Two pins centre a wafer pod's door on a machine's head, and carry the door while it is off the pod. 100 pins a year.

Distances run from the head's face, into the head.

- Door: 1.5 kg, with holes for pins 9 across that stand 11 out of the face (SEMI E62). One pin may have to take the whole 15 N.
- Mounting plate: front at 31.75, 6.35 thick, with an 8 mm hole, open at the back.
- A sprung pad with a 9.1 bore slides on the pin. Its skirt, 15 outside and 12 inside, ends at 20.75, and must be stopped after 4 of travel.
- The pad's spring, 11 outside, needs a fixed seat at 24.75.
- Contact with the door must be clean and must not build up charge.

One turned piece does three jobs: it guides the door, seats the spring and stops the pad. Static-dissipative PEEK slides cleanly in the door's hole and under the pad.

The stem is 8.96 across, with a 3 mm radius at its tip to find the hole. With 15 N at the very tip, 35.75 from the flange, it bends under 536 N mm, or about 8 MPa. PEEK bears many times that.

The flange is 15 across and 7 thick. Its front lies at 24.75, where the spring sits and the pad's skirt lands after 4. Its back rests on the mounting plate and keeps the long stem square.

Behind it, a 7.98 spigot fits the plate's 8 mm hole and sets the position. The spigot is 5.5 long, shorter than the plate is thick, so an M4 screw and a washer from behind pull the flange tight. The thread is 12 deep.

CAD program (build123d, mm):

```python
"""Registration pin."""

from math import radians, tan
from build123d import *

UP = (0, 0, 1)
AFT = (0, 1, 0)
RIGHT = (1, 0, 0)
PLATE_6 = 6.35
SLIP = 0.04  # off the shaft at pilots and sliding seats
PITCH = {3: 0.5, 4: 0.7, 5: 0.8, 8: 1, 10: 1.5}  # M8 is fine
FACE = 406
FACE_BACK = FACE + PLATE_6
REGISTER_D, REGISTER_PROUD = 9, 11
CHEEK_D = 25.4
MECH_FRONT = FACE_BACK + CHEEK_D
REGISTER_FOOT, REGISTER_FOOT_T, REGISTER_SPIGOT, REGISTER_SPIGOT_L = 15, 7, 8, 5.5
REGISTER_SEAT = MECH_FRONT - REGISTER_FOOT_T
HANGING = (Align.CENTER, Align.CENTER, Align.MAX)


def at(x=0, y=0, z=0, way=UP, turn=0):
    """A place whose z axis points along way, turned about that axis."""
    x_dir = RIGHT if not way[0] else AFT if not way[1] else UP
    return Location(Plane((x, y, z), x_dir, way)) * Rot(0, 0, turn)


def drilled(d, depth, mouths, out=UP, point=False):
    """Holes from mouths on a face that looks along out; point: they end in the drill's cone."""
    with Locations(*[at(*m, out) for m in mouths]):
        Cylinder(d / 2, depth, align=HANGING, mode=Mode.SUBTRACT)
        if point:
            with Locations((0, 0, -depth)):
                Cone(0, d / 2, d / 2 / tan(radians(59)), align=HANGING, mode=Mode.SUBTRACT)


def tapped(m, depth, mouths, out=UP):
    """Blind threads; the tap drill goes three pitches deeper."""
    drilled(m - PITCH[m], depth + 3 * PITCH[m], mouths, out, point=True)
    drilled(m, depth, mouths, out)


def outline(corners, plane=Plane.XY):
    """A sketch through corners (u, v) or (u, v, radius)."""
    points = [c[:2] for c in corners]
    if sum(a[0] * b[1] - a[1] * b[0] for a, b in zip(points, points[1:] + points[:1])) < 0:
        points.reverse()
    with BuildSketch() as sketch:
        Polygon(*points, align=None)
        for u, v, radius in (c for c in corners if len(c) > 2):
            fillet(sketch.vertices().sort_by_distance((u, v, 0))[0], radius)
    return plane * sketch.sketch


def turned(profile):
    """Revolves corners (diameter, z) or (diameter, z, radius) about z."""
    revolve(outline([(d / 2, *rest) for d, *rest in profile], Plane.XZ), Axis.Z)


# SEMI E62. Origin: in the face's plane; z points into the head. It stands fast in the mechanism plate
d, spigot, seat, foot = REGISTER_D - SLIP, REGISTER_SPIGOT - 0.02, REGISTER_SEAT - FACE, MECH_FRONT - FACE
end = foot + REGISTER_SPIGOT_L
with BuildPart() as pin:
    turned([(0, -REGISTER_PROUD), (d, -REGISTER_PROUD, 3), (d, seat), (REGISTER_FOOT, seat), (REGISTER_FOOT, foot), (spigot, foot), (spigot, end - 0.3), (spigot - 0.6, end), (0, end)])
    tapped(4, 12, [(0, 0, end)])

result = pin.part
```
